A gripper finger is a chain of beads on a wire. Slack, it curls round an object; pulled tight, it locks. This part ends the chain, anchors the wire and props the finger sideways.

Datum: the centre of its ball joint, with z toward the free end.

- The bead behind has a hollow of 10 mm radius about the datum, and tilts up to 20°.
- Wire: 1.5 mm, with a nipple 4 mm across and 4 mm long that bears at z = 4. Pull up to 240 N.
- A rubber ring, 18 mm inside and 1.8 mm thick, sits round the ball at z = 0 for friction.
- A fork supports the part at z = 5. Its cheeks stand 11.1 to 14.1 mm either side of the axis, with lengthwise slots 5.6 mm wide, in which the part must turn and slide.
- Sideways load on the fork: 60 N.
- Four needed a year.

Ball, pivots, wire seat and ring groove in one small piece suit nylon powder printing, which needs no tool for four a year.

The body is a capsule 20 mm across, with its round rear end as the ball. The wire's bore is 2 mm, and flares by 20° toward the rear, so that the wire isn't kinked when the next bead tilts. From the front, a 4.5 mm hole lets the nipple sink to z = 4. There 240 N bear on a ring of 9.4 mm², or 25 MPa, which PA12 stands in compression.

Two trunnions of 5 mm stick out to 14.1 mm, flush with the fork's outside, and have 0.6 mm of play in the slots. With 30 N on each, 2.6 mm from the body, they bend at only 6 MPa.

The groove for the rubber ring is half round, so that the ring stands proud and touches the object first.

The part in CadQuery (millimetres):

```python
"""Fingertip."""

import math
import cadquery as cq

CARRIER_T = 12
BEAD_D = 20
BEAD_PITCH = 10
BEADS = 6
BEAD_BORE = 2
BEAD_SEAT = 16
BEAD_SWIVEL = 20
GRIP_RING = (18, 1.8)
TRUNNION = 5
TRUNNION_AT = 5
FINGER_D = GRIP_RING[0] + 2 * GRIP_RING[1]
BEAD_AT = CARRIER_T / 2 + math.sqrt(BEAD_D**2 - BEAD_SEAT**2) / 2
TIP_AT = BEAD_AT + BEADS * BEAD_PITCH
NIPPLE_AT = TIP_AT + 4
BACK_WALL = 3
BACK_ROOM = FINGER_D / 2 + 0.3


def bead_bore(body):
    """The wire's bore flares toward the dome, so that the bead can swivel; a groove takes the grip ring."""
    r = BEAD_BORE / 2
    flare = r + BEAD_D / 2 * math.tan(math.radians(BEAD_SWIVEL))
    bore = (
        cq.Workplane("XZ")
        .polyline([(0, -BEAD_D / 2), (flare, -BEAD_D / 2), (r, 0), (r, BEAD_D), (0, BEAD_D)])
        .close()
        .revolve(360, (0, 0, 0), (0, 1, 0))
    )
    groove = (
        cq.Workplane("XZ")
        .moveTo(sum(GRIP_RING) / 2, 0)
        .circle(GRIP_RING[1] / 2)
        .revolve(360, (0, 0, 0), (0, 1, 0))
    )
    return body.cut(bore).cut(groove)


R = BEAD_D / 2
R45 = R * math.sqrt(0.5)

tip = (
    cq.Workplane("XZ")
    .moveTo(0, -R)
    .threePointArc((R45, -R45), (R, 0))
    .lineTo(R, 8)
    .threePointArc((R45, 8 + R45), (0, 8 + R))
    .close()
    .revolve(360, (0, 0, 0), (0, 1, 0))
)
tip = tip.union(
    cq.Workplane("XZ", origin=(0, 0, TRUNNION_AT))
    .circle(TRUNNION / 2)
    .extrude(BACK_ROOM + BACK_WALL, both=True)
)
tip = bead_bore(tip)
tip = tip.cut(
    cq.Workplane("XY", origin=(0, 0, NIPPLE_AT - TIP_AT)).circle(4.5 / 2).extrude(BEAD_D)
)

result = tip
```
